Close the back of a motor and hold its rear rotor bearing, 5,000 times a year. The datum is the seam with the motor body, positive to the rear, with the axis as centre. The body has a 72.4 mm mouth and M3 threads 8 mm deep at 21 mm left and 36 mm up, seen from behind, repeated every quarter turn. Its outside there is 79 mm square with cut-back corners.

The bearing, 22 mm outside and 7 mm wide, lies from -7.3 to -0.3 and must slide, pushed forwards with 30 N by a wave washer that works in a 0.8 mm gap. Around it, a fixed circuit board with a 41 mm hole ends at -6.3, and its pins, 32.3 mm from the axis, end at -4.3. At the top a socket 15.7 mm wide comes down to 37.9 mm from the axis and runs out past the cover. There is 15 mm of room behind the seam.

A thin plate with a hub and a spigot suits die casting in A380. The spigot and the bearing seat are then turned in one chucking, so the bearing runs true to the motor's bore.

The hub reaches 6.8 mm into the motor, just into the board's hole, and supports 6 of the bearing's 7 mm. Its 27 mm outside leaves 2.5 mm of wall. The seat's floor is 0.5 mm behind the seam, which gives the washer its 0.8 mm, and has a 14 mm relief in its middle.

The plate is 3.5 mm thick. Four open recesses, 1.6 mm deep, lower the screw heads. A notch in the top edge clears the socket by 0.3 mm underneath. The spigot is only 2.5 mm high and stops 1.8 mm short of the pins' ends.

The part in CadQuery (millimetres):

```python
"""Rear cover."""

import math
import cadquery as cq

FRAME = 80
M3_CLEAR = 3.4
LEAD_IN = 0.5
SPIGOT_PLAY = 0.06
CORE_DRAFT = 3
CAST_FILLET = 0.6
COVER_LENGTH = 12
HOUSING_X = COVER_LENGTH
HOUSING_LENGTH = 48.5
ADAPTER_X, ADAPTER_THICK = HOUSING_X + HOUSING_LENGTH, 5.3
MOTOR_X = ADAPTER_X + ADAPTER_THICK
BODY_LENGTH = 39.5
BODY_DRAFT = 0.75
FLAT_HALF, LOBE_CHAMFER, NOTCH_CORNER, NOTCH_RADIUS = 23.6, 1.5, 27.2, 5
MOTOR_MOUTH_D = 72.4
REAR_BEARING, REAR_BEARING_X = (8, 22, 7), 98  # 608-ZZ, floating against the wave washer
REAR_X, REAR_THICK = MOTOR_X + BODY_LENGTH, 3.5
REAR_SCREW, REAR_RECESS_R, REAR_RECESS_DEPTH = (-21, 36), 3.2, 1.6
REAR_SPIGOT_HEIGHT, REAR_SPIGOT_BORE, REAR_HUB_D, REAR_HUB_HEIGHT = 2.5, 67, 27, 6.8
WAVE_GAP = 0.8
REAR_RELIEF_D, REAR_RELIEF_DEPTH = 14, 1.2
WINDOW_WIDTH = 16.6
SOCKET_R = 37.9
SOCKET_PLAY = 0.3


def polar(r, angle):
    return r * math.cos(math.radians(angle)), r * math.sin(math.radians(angle))


def turned_by(point, angle):
    c, s = polar(1, angle)
    return point[0] * c - point[1] * s, point[0] * s + point[1] * c


def lean(height, angle):
    """How far a drafted wall moves over its height."""
    return height * math.tan(math.radians(angle))


REAR_SCREWS = [turned_by(REAR_SCREW, 90 * k) for k in range(4)]


def chamfered(points):
    """(r, z) corners; a third number chamfers that corner."""
    out = []
    for k, (r, z, *size) in enumerate(points):
        if not size:
            out.append((r, z))
            continue
        for other in (points[k - 1], points[(k + 1) % len(points)]):
            share = size[0] / math.dist((r, z), other[:2])
            out.append((r + (other[0] - r) * share, z + (other[1] - z) * share))
    return out


def turned(points):
    """A turned piece, from its half section."""
    return cq.Workplane("XZ").polyline(chamfered(points)).close().revolve(360, (0, 0), (0, 1))


def outline(points, z):
    """A polygon at that height; a third number rounds that corner."""
    face = cq.Face.makeFromWires(cq.Wire.makePolygon([cq.Vector(p[0], p[1], z) for p in points], close=True))
    for x, y, radius in (p for p in points if len(p) == 3):
        corner = min(face.Vertices(), key=lambda v: math.dist((v.X, v.Y), (x, y)))
        face = face.fillet2D(radius, [corner])
    return face.outerWire()


def lobe_corner(inset):
    """One corner of the motor's square with its notch; inset is the draft that has built up."""
    half, flat = FRAME / 2 - inset, FLAT_HALF - 0.4 * inset
    edge, corner = (flat + LOBE_CHAMFER - 0.2 * inset, half - LOBE_CHAMFER + 0.2 * inset), NOTCH_CORNER - 0.85 * inset
    return [(half, flat), edge[::-1], (corner, corner, NOTCH_RADIUS + inset), edge, (flat, half)]


def plate_outline(z):
    """The plate's outline at z, with the socket's notch in its +y side."""
    inset = lean(BODY_LENGTH, BODY_DRAFT) + lean(z, CORE_DRAFT)
    half = FRAME / 2 - inset
    side, floor = WINDOW_WIDTH / 2 + lean(z, CORE_DRAFT), SOCKET_R - SOCKET_PLAY - lean(z, CORE_DRAFT)
    points = []
    for k in range(4):
        points += [(*turned_by(p, 90 * k), *p[2:]) for p in lobe_corner(inset)]
        if k == 0:
            points += [(side, half), (side, floor, CAST_FILLET), (-side, floor, CAST_FILLET), (-side, half)]
    return outline(points, z)


def recess_outline(z, grow):
    """The outline of a screw's recess, open to the outside of the plate."""
    x, y = REAR_SCREW
    r = REAR_RECESS_R + grow
    return outline([(x + r, y - r, r), (x + r, y + 8 + grow), (x - 8 - grow, y + 8 + grow), (x - 8 - grow, y - r)], z)


def rear_plate():
    """The rear cover's plate, with the four recesses of its screws and the socket's notch. z = 0 is the seam."""
    plate = cq.Workplane(obj=cq.Solid.makeLoft([plate_outline(0), plate_outline(REAR_THICK)], True))
    recess = cq.Workplane(obj=cq.Solid.makeLoft([
        recess_outline(REAR_THICK - REAR_RECESS_DEPTH, 0),
        recess_outline(REAR_THICK, lean(REAR_RECESS_DEPTH, 2 * CORE_DRAFT)),
    ], True))
    for k in range(4):
        plate = plate.cut(recess.rotate((0, 0, 0), (0, 0, 1), 90 * k))
    return plate


REAR_HUB_ROOT_R = REAR_HUB_D / 2 + lean(REAR_HUB_HEIGHT, CORE_DRAFT)
REAR_SEAT_FLOOR = REAR_BEARING_X + REAR_BEARING[2] + WAVE_GAP - REAR_X


def is_root(edge):
    """The circles where the spigot's bore and the hub meet the plate."""
    return abs(edge.Center().z) < 1e-3 and any(abs(edge.radius() - r) < 1e-3 for r in (REAR_SPIGOT_BORE / 2, REAR_HUB_ROOT_R))


spigot, seat = (MOTOR_MOUTH_D - SPIGOT_PLAY) / 2, REAR_BEARING[1] / 2
cover = (
    rear_plate()
    .union(turned([(REAR_SPIGOT_BORE / 2, 0), (REAR_SPIGOT_BORE / 2 + lean(REAR_SPIGOT_HEIGHT, 10), -REAR_SPIGOT_HEIGHT), (spigot, -REAR_SPIGOT_HEIGHT, LEAD_IN), (spigot, 0)]))
    .union(turned([(0, 0), (0, -REAR_HUB_HEIGHT), (REAR_HUB_D / 2, -REAR_HUB_HEIGHT), (REAR_HUB_ROOT_R, 0)]))
)
cover = cover.edges("%CIRCLE").filter(is_root).fillet(CAST_FILLET)
cover = cover.cut(turned([(0, -REAR_HUB_HEIGHT), (seat + LEAD_IN, -REAR_HUB_HEIGHT), (seat, LEAD_IN - REAR_HUB_HEIGHT), (seat, REAR_SEAT_FLOOR), (REAR_RELIEF_D / 2, REAR_SEAT_FLOOR),
                          (REAR_RELIEF_D / 2 - 0.7, REAR_RELIEF_DEPTH), (0, REAR_RELIEF_DEPTH)]))
cover = cover.cut(cq.Workplane("XY").pushPoints(REAR_SCREWS).circle(M3_CLEAR / 2).extrude(REAR_THICK))

result = cover
```
